Floor, front panel and back of a pump box, open-topped; 300 a year, indoors, about 12 kg equipped. Origin: centre of underside; x right, y back, z up. Side walls close it at x ±163.5, a lid at z 170. Depth 300.

Floor (x, y):
- M4 from below: feet (±143, ±134); bracket (-125, -105.5), (-81, -105.5)
- M4 from above: rail (-110, -55), (-110, 109); battery (±62, -60); clip (85, -108)
- M4 earth stud (-13, -118)
- pump M6 (5 and 115, 5 and 105)
- 16 mm hose and wire bushes (-80, 128), (-45, 114.5), (0, 136), (100, -62)

Only the bracket and pump bring their own threads.

Front (x, z): 22 mm devices at z 67, x -43, 17, 77, 137; breaker 40 x 48 (-103, 76); switch 31 square (77, 126).

Back: 80 mm fan (75, 80), screws 71.5 square; keep fingers out.

Three walls in one piece save two welded corners, so the tray is a single blank of 1.5 mm DC01 with two bends, each with an inside radius of 1.5 mm. The laser cuts every opening in the same pass, which suits 300 a year: there is no punch to pay for.

The sheet is too thin for an M4 thread; it would hold barely two turns. So the nine places that need a thread get 5.4 mm holes for pressed-in nuts. Bracket and pump have their own threads and need only clearance holes, 4.5 and 6.6 mm.

The panel openings follow the devices, with 22.3 mm for the round ones. Behind the fan I cut ten slots, 60 x 4 mm at 6.5 mm pitch, in place of one large hole. They pass the air but not a finger, and save a separate guard. The tray is 327 mm wide, so the side walls cover its cut edges.

The model, in build123d:

```python
"""Box tray."""

from build123d import *

M4_CLEAR = 4.5
M6_CLEAR = 6.6
BEAM = 80
PORT_X = {"switch": -90, "filter": -45, "pump": 0}  # ports in the beam's back
NIPPLE_HEX = 8
FILTER = 40
ELBOW_H = 16.5
BOSS_H = 10
BOX_W, BOX_D, BOX_H, SHEET = 330, 300, 170, 1.5
CLINCH_M4 = 5.4
STUD_M4 = 4
PANEL_HOLE, PANEL_Z, PANEL_PITCH, PANEL_X0 = 22.3, 67, 60, -43  # IEC 60947 22 mm holes
GREEN_X, BUZZER_X, BUTTON_X, RED_X = PANEL_X = [PANEL_X0 + k * PANEL_PITCH for k in range(4)]
BREAKER_AT, BREAKER_CUT = (-103, 76), (40, 48)
BREAKER_DEEP = 57
BRACKET_PITCH = 44
BRACKET_SCREW_Y = -20
SWITCH_AT, SWITCH_CUT = (BUTTON_X, 126), 31
FEET = [(x, y) for x in (-143, 143) for y in (-134, 134)]
GROMMET_HOLE = 16
GROMMETS = {"switch": (-80, 128), "filter": (PORT_X["filter"], BEAM / 2 + BOSS_H + NIPPLE_HEX + FILTER + ELBOW_H), "pump": (PORT_X["pump"], 136), "pads": (100, -62)}
FAN_PITCH = 71.5
FAN_AT = (75, 80)
GRILLE, GRILLE_L, GRILLE_W, GRILLE_PITCH = 10, 60, 4, 6.5
PUMP_AT = (60, 55)
PUMP_FEET = (110, 100)
MOUNTS = [(PUMP_AT[0] + i * PUMP_FEET[0] / 2, PUMP_AT[1] + j * PUMP_FEET[1] / 2) for i in (-1, 1) for j in (-1, 1)]
DIN_X = -110
DIN_Y = 27
DIN_SCREW = 82
DIN_H = 7.5
BRACKET_AT = (BREAKER_AT[0], BREAKER_DEEP + DIN_H - BOX_D / 2)
BRACKET_SCREWS = [(BRACKET_AT[0] + s * BRACKET_PITCH / 2, BRACKET_AT[1] + BRACKET_SCREW_Y) for s in (-1, 1)]
BATTERY_AT = (0, -60)
STRAP_SCREW = 62
EARTH_AT = (-13, -118)
CLIP_AT = (85, -108)
FLOOR_NUTS = [(DIN_X, DIN_Y + s * DIN_SCREW) for s in (-1, 1)] + [(BATTERY_AT[0] + s * STRAP_SCREW, BATTERY_AT[1]) for s in (-1, 1)] + [CLIP_AT]


def bent_section(plane, *points, thickness=SHEET):
    """The section of sheet bent on a radius of one thickness, from the corners of its middle line."""
    with BuildSketch(plane) as section:
        with BuildLine():
            FilletPolyline(*points, radius=1.5 * thickness)
        trace(line_width=thickness)
    return section.sketch


TRAY_W = BOX_W - 2 * SHEET


def floor_holes():
    with BuildSketch() as holes:
        for places, size in ((FEET + FLOOR_NUTS, CLINCH_M4), (MOUNTS, M6_CLEAR), (BRACKET_SCREWS, M4_CLEAR), (GROMMETS.values(), GROMMET_HOLE), ([EARTH_AT], STUD_M4)):
            with Locations(*places):
                Circle(size / 2)
    return holes.sketch


def panel_holes():
    with BuildSketch(Plane.XZ.offset(BOX_D / 2)) as holes:
        with Locations(*[(x, PANEL_Z) for x in PANEL_X]):
            Circle(PANEL_HOLE / 2)
        with Locations(BREAKER_AT):
            Rectangle(*BREAKER_CUT)
        with Locations(SWITCH_AT):
            Rectangle(SWITCH_CUT, SWITCH_CUT)
    return holes.sketch


def fan_holes():
    with BuildSketch(Plane.XZ.offset(-BOX_D / 2)) as holes:
        with Locations(FAN_AT), GridLocations(0, GRILLE_PITCH, 1, GRILLE):
            SlotOverall(GRILLE_L, GRILLE_W)
        with Locations(FAN_AT), GridLocations(FAN_PITCH, FAN_PITCH, 2, 2):
            Circle(M4_CLEAR / 2)
    return holes.sketch


wall, floor = (BOX_D - SHEET) / 2, SHEET / 2
with BuildPart() as tray:
    extrude(bent_section(Plane.YZ.offset(-TRAY_W / 2), (-wall, BOX_H), (-wall, floor), (wall, floor), (wall, BOX_H)), amount=TRAY_W, dir=(1, 0, 0))
    extrude(floor_holes(), amount=SHEET, mode=Mode.SUBTRACT)
    extrude(panel_holes(), amount=-SHEET, mode=Mode.SUBTRACT)
    extrude(fan_holes(), amount=SHEET, mode=Mode.SUBTRACT)

result = tray.part
```
